Job: hold a watch, keys and coins, up to 1 kg, between the two uprights of a suit stand, and tie those uprights together at that height.

Datum is the middle of the tray's underside. The uprights' inner faces stand 150 mm to left and right. Each is 32 mm wide fore and aft at this level and centred on the datum. From each face two 6 mm dowels project 17 mm inward, 6 mm fore and aft of centre and 6 mm above the datum.

A jacket hangs round the tray, so it needs soft outer corners and no sharp edges. Small coins should be easy to pick out with a finger. Indoor use; 2,000 a year.

Coins come out easily if they can slide up a curve, so the tray is hollowed along its length: a flat 28 mm wide, rising at each side on a 23 mm radius. It is beech, 66 mm deep fore and aft and 19 mm high, with outline, rounds and hollow done on the router.

The dowels set the floor. At 12 mm it leaves 3 mm of wood above and below each 6 mm hole. The holes are 18 mm deep, for dowels that enter 17 mm.

Only a tongue 24 mm wide reaches each upright. The rest of the end stops 3 mm short, so just the tongue has to fit, and it lies wholly on the 32 mm face. For the jacket, the plan corners have an 18 mm radius and the lower long edges 12 mm. Left sharp, the ends would miss the brief: from the tongue round to the long sides, their top and bottom edges come down to about 55° where the hollow runs out at the corners. So a 1 mm round follows both edges from the tongue, round the corners and along the sides; the tongue's end face stays square.

That round needs a continuous edge to follow. The 12 mm rounds therefore meet the sides at a blunt edge, about 7 mm up, and the hollow's lip has a 2 mm radius. The hollow's flat is wide enough to take in the curves at the tongue's root, so the round stays level there.

The hollow runs out at the ends. The uprights close its middle, but a coin pushed into a corner can slide off. I accept that for a hollow cut in straight passes.

The part in FreeCAD (millimetres):

```python
"""Tray."""

import FreeCAD as App
import Part
from FreeCAD import Vector
from math import radians, tan

span = 300  # between the uprights
cross_dowel_d = 6
cross_holes = (14, 18)
tray_l = 294
tray_w = 66
tray_h = 19
tray_floor = 12
tongue_w = 24
tray_corner_r, tray_under_r, hollow_r, hollow_flat, rim_r = 18, 12, 23, 28, 1
lip_r = 2  # where the hollow meets the rim; larger than rim_r, so that the edge round can run over it
tongue_r = 1.5  # the cutter's radius at the tongue's root
tray_dowel_y = 6
X = Vector(1, 0, 0)
Z = Vector(0, 0, 1)


def block(length, width, height, z=0):
    """A box that is centred in x and y and stands on z."""
    return Part.makeBox(length, width, height, Vector(-length / 2, -width / 2, z))


def edges_along(shape, axis):
    """The straight edges that are parallel to the axis."""
    return [e for e in shape.Edges if isinstance(e.Curve, Part.Line) and abs(e.Curve.Direction.dot(axis)) > 0.9999]


def drilled(at, along, d, depth):
    """The room that a 118 degree drill leaves, from outside the face to its point."""
    shank = Part.makeCylinder(d / 2, d + depth, at - along * d, along)
    point = Part.makeCone(d / 2, 0, d / 2 / tan(radians(59)), at + along * depth, along)
    return shank.fuse(point)


tray_dowels = [(s * tray_dowel_y, tray_floor / 2) for s in (-1, 1)]  # as (y, z)
tray_holes = [
    (Vector(s * span / 2, y, z), Vector(-s, 0, 0), cross_dowel_d, cross_holes[1]) for s in (-1, 1) for y, z in tray_dowels
]


def tray_section():
    hollow = block(span, hollow_flat + 2 * hollow_r, tray_w, tray_floor)
    hollow = hollow.makeFillet(hollow_r, edges_along(hollow, X))
    section = block(span, tray_w + 2 * rim_r, tray_h)  # the outline trims it, which leaves an edge above the lower rounds
    under = [e for e in edges_along(section, X) if e.CenterOfMass.z < 0.01]
    section = section.makeFillet(tray_under_r, under).cut(hollow)
    lips = [
        e for e in edges_along(section, X) if e.CenterOfMass.z > tray_h - 0.01 and abs(e.CenterOfMass.y) < tray_w / 2
    ]
    return section.makeFillet(lip_r, lips)


def tray_outline():
    outline = block(tray_l, tray_w, tray_h)
    outline = outline.makeFillet(tray_corner_r, edges_along(outline, Z))
    outline = outline.fuse(block(span, tongue_w, tray_h)).removeSplitter()
    roots = [
        e
        for e in edges_along(outline, Z)
        if abs(e.CenterOfMass.x) < span / 2 - 1 and abs(e.CenterOfMass.y) < tongue_w / 2 + 1
    ]
    return outline.makeFillet(tongue_r, roots)


# From the long sides, the round follows the smooth edges round the corners to the tongue's end faces
tray = tray_section().common(tray_outline()).removeSplitter()
tray = tray.makeFillet(rim_r, [e for e in edges_along(tray, X) if abs(e.CenterOfMass.y) > tray_w / 2 - 0.01])
for hole in tray_holes:
    tray = tray.cut(drilled(*hole))

result = tray
Part.show(result)
```
